A robotic mower's front wheels swivel freely. This part joins each wheel to the chassis: two per mower, 10,000 a year, always in wet grass.

The swivel axis is vertical; heights count from the ground.
- Chassis: two ball bearings with 10 mm bores, at 129 to 137 and 162 to 170 mm. An M10 lock nut, 11.4 mm high, sits on the upper one.
- Wheel: 90 mm across and 46 wide, centred sideways on the swivel axis, its axle 20 mm behind it. It has two bearings with 10 mm bores, 8 mm wide and 5 mm apart, and the same nut on one side.
- The other end of each bearing pair rests on a loose collar, 8 mm long, held by a 3 mm cross pin through its middle.

Worst case is a kerb: it pushes the wheel back with 144 N at axle height while the wheel carries 26 N.

One bent rod can be swivel pin, leg and axle together, with no weld to rust or crack. I choose stainless 304.

The kerb sets the diameter. In the middle of the lower bearing the moment is 144 × 88 + 26 × 20 = 13.2 N m. A 10 mm rod has a section modulus of 98 mm³, which gives 134 MPa. An 8 mm rod would see 262 MPa and stay bent. A harder running blow is still to be tested.

The rod leaves the lower bearing, steps 35 mm sideways over the wheel, runs down beside it and turns in as the axle. All bends have a centre-line radius of 15 mm, so one set of bending tools makes them.

Both ends are threaded M10 over 15 mm. The thread starts 2 mm inside the bearing, so the nut clamps before it runs out of thread. The two 3 mm pin holes are drilled in a jig after bending, because they fix where the bearings sit.

The part in build123d (millimetres):

```python
"""Caster stem. The swivel axis is z, and the ground z = 0. Both ends are threaded M10"""

import math
from build123d import *

CASTER_D = 90
CASTER_TRAIL = 20
STEM_D, STEM_BEND = 10, 15
STEM_PATH = [(0, 0, 183), (0, 0, 109), (35, 8, 93), (35, CASTER_TRAIL, CASTER_D / 2), (-23.5, CASTER_TRAIL, CASTER_D / 2)]
PIN_D = 3
PIN_AT = 4
STEM_CHAMFER = 0.6
BEARING_WIDTH = 8
TOWER_FOOT, AXLE_SPACER = 129, 5
SUB = Mode.SUBTRACT


def sketch(corners, z=0, grow=0, on=Plane.XY):
    """The face inside corners (u, v) or (u, v, radius), offset outward by grow, at the height z over a plane."""
    points = [Vector(c[0], c[1], z) for c in corners]
    hand = math.copysign(1, sum(a.cross(b).Z for a, b in zip(points, points[1:] + points[:1])))
    turns = []
    for k, corner in enumerate(corners):
        into, out = (points[k] - points[k - 1]).normalized(), (points[(k + 1) % len(points)] - points[k]).normalized()
        at = points[k] + (into + out).cross(Vector(0, 0, hand)) * (grow / (1 + into.dot(out)))
        if len(corner) > 2 and corner[2]:
            radius = max(corner[2] + grow * math.copysign(1, into.cross(out).Z * hand), 0.3)
            half = math.acos(into.dot(out)) / 2
            turns.append((at - into * radius * math.tan(half), at + (out - into).normalized() * radius * (1 / math.cos(half) - 1), at + out * radius * math.tan(half)))
        else:
            turns.append((at,))
    edges = []
    for turn, following in zip(turns, turns[1:] + turns[:1]):
        edges += [Edge.make_three_point_arc(*turn)] if len(turn) > 1 else []
        edges += [Edge.make_line(turn[-1], following[0])] if (turn[-1] - following[0]).length > 1e-6 else []
    return on.location * Face(Wire(edges))


def profile(corners):
    """A half section (radius, z), to revolve about Z."""
    return sketch(corners, on=Plane.XZ)


def turned(corners):
    return Solid.revolve(profile(corners), 360, Axis.Z)


def rod(d, z0, z1):
    return turned([(0, z0), (d / 2, z0), (d / 2, z1), (0, z1)])


STEM_PINS = [Plane((0, 0, TOWER_FOOT - PIN_AT), (0, 1, 0), (1, 0, 0)), Plane((AXLE_SPACER / 2 + BEARING_WIDTH + PIN_AT, CASTER_TRAIL, CASTER_D / 2), (1, 0, 0), (0, 0, 1))]

with BuildPart() as stem:
    with BuildLine() as path:
        FilletPolyline(*STEM_PATH, radius=STEM_BEND)
    with BuildSketch(Plane.XY.offset(STEM_PATH[0][2])):
        Circle(STEM_D / 2)
    sweep(path=path.line)
    chamfer(stem.faces().filter_by(GeomType.PLANE).edges(), STEM_CHAMFER)
    add([pin.location * rod(PIN_D, -STEM_D, STEM_D) for pin in STEM_PINS], mode=SUB)

result = stem.part
```
